A microscope user grips this knob at the right side of the frame to focus quickly, with a smaller fine knob just outside it on the same axis. Outwards from the frame's pad, a fixed nut 24.2 mm across its corners takes up the first 7 mm, the fixed sleeve that it is screwed on, 14 mm in diameter, ends at 10 mm, a knurled brass hub 12 mm in diameter runs from 10.2 to 22.5 mm, and the fine knob, 32 mm in diameter, starts at 26.6 mm. A 3 mm shaft passes through the centre and turns on its own. Normal torque is about 0.27 N m, and 0.8 N m if forced. We need 1,000 a year, for indoor use.

At 1,000 a year a grip of this shape is best moulded, so I choose ABS and keep the walls near 2.5 mm. The knob is an open cup, 54 mm across and 20 mm wide. Its hollow side passes over the fixed nut and brings the rim within 6 mm of the pad. At 54 mm, the forced torque takes 800/27 = 30 N at the rim, and normal focusing only 10 N.

Forty grooves, 0.7 mm deep, give grip and leave 1.8 mm of rim. The rim tapers about 1° so that it leaves the mould.

An inner boss is drilled to 11.95 mm and pressed on the knurled hub. Over 12.3 mm of length the forced torque shears that joint at only 0.3 MPa. The end wall has a 5.3 mm hole, well clear of the turning shaft, and stops 0.6 mm short of the fine knob.

CAD program (CadQuery, mm):

```python
"""Coarse knob.

z runs outwards from the open rim, which stands 6 mm off the frame's pad.
COARSE_X, SLEEVE_END and the two places in KNOB_HUB count from the frame's middle, 52 mm inside the pad.
"""

import cadquery as cq

RUN = 0.05
COARSE_D = 54
COARSE_W = 20
COARSE_X = 58
SLEEVE_END = 62
KNOB_HUB = (12, SLEEVE_END + 0.2, 74.5)


def turned(*profile):
    """A revolved outline of (d, z), or (d, z, corner radius)."""
    points = [(d / 2, z) for d, z, *_ in profile]
    outline = cq.Sketch().polygon(points + points[:1])
    for d, z, r in (corner for corner in profile if len(corner) == 3):
        outline = outline.vertices(cq.selectors.NearestToPointSelector((d / 2, z, 0))).fillet(r).reset()
    return cq.Workplane("XZ").placeSketch(outline).revolve(360, (0, 0, 0), (0, 1, 0))


def flutes(d, count, r, deep, z0, z1, draft=1):
    """Grip grooves along a knob that narrows by its draft from z0 on."""
    groove = (
        cq.Workplane("XY")
        .cylinder(z1 - z0 + 1, r)
        .translate((0, 0, (z1 - z0) / 2))
        .rotate((0, 0, 0), (0, 1, 0), -draft)
        .val()
    )
    return (
        cq.Workplane("XY", origin=(0, 0, z0))
        .polarArray(d / 2 + r - deep, 180 / count, 360, count)
        .eachpoint(lambda loc: groove.moved(loc))
    )


bore, z0, z1 = KNOB_HUB[0] - RUN, KNOB_HUB[1] - COARSE_X, KNOB_HUB[2] - COARSE_X
knob = turned(
    (49, 0), (COARSE_D, 0), (COARSE_D - 0.5, 15), (48.5, 16), (36, COARSE_W), (5.3, COARSE_W), (5.3, z1 + 2), (bore, z1), (bore, z0),
    (16.5, z0), (17, 17.5, 0.8), (35, 17.5, 2), (48.4, 13.5, 1),
).cut(flutes(COARSE_D, 40, 1.2, 0.7, 0, 16))

result = knob
```
